A bought keyboard, 130 mm deep and 22 mm high, lies in a folded steel tray and slides about. It has no screw holes. This part takes up the slack at the operator's side.

1. The tray is 139 mm deep between its two lips. The lips are 3 mm thick and rise 23 mm above the tray's floor; the fold at their foot has a 3 mm inside radius.
2. The front lip has two 4.5 mm holes, 20 mm apart, 14 mm above the floor. M4 x 10 button-head screws come through from outside.
3. Play left to the keyboard: about 1 mm, so that it still drops in.
4. It must not scratch the keyboard, nor stand above the lip.
5. Push from the keyboard, toward the operator: 40 N.
6. Disinfectant and oil reach it. 120 a year.

Keyboard and tray leave 9 mm, and 1 mm of that should stay as play, so the part is 8 mm thick. Stock black acetal plate comes in that size. It is softer than steel against the keyboard and is not hurt by oil.

The outline is a plain 60 x 16 mm rectangle with 3 mm corners, laser-cut. Centred on the screws, it runs from 6 to 22 mm above the floor. It so clears the fold's radius by 3 mm and ends 1 mm below the lip's top.

Both holes are tapped M4 right through. The screws reach 7 mm in, so they never touch the keyboard, and there are no loose nuts to hold behind it. 40 N presses the part flat against the lip and puts nothing on the threads.

The model, in CadQuery:

```python
"""Keyboard stop, modelled lying flat: z = 0 is the face on the lip, y points up in the tray, and the origin lies midway between the screws, 14 mm above the tray's floor."""

import cadquery as cq

LIP_SCREWS_X = (-10, 10)
KEY_STOP = (60, 16, 8)

stop = (
    cq.Workplane("XY")
    .box(*KEY_STOP, centered=(True, True, False))
    .edges("|Z")
    .fillet(3)
    .faces(">Z")
    .workplane(origin=(0, 0, KEY_STOP[2]))
    .pushPoints([(x, 0) for x in LIP_SCREWS_X])
    .hole(4)
)

result = stop
```
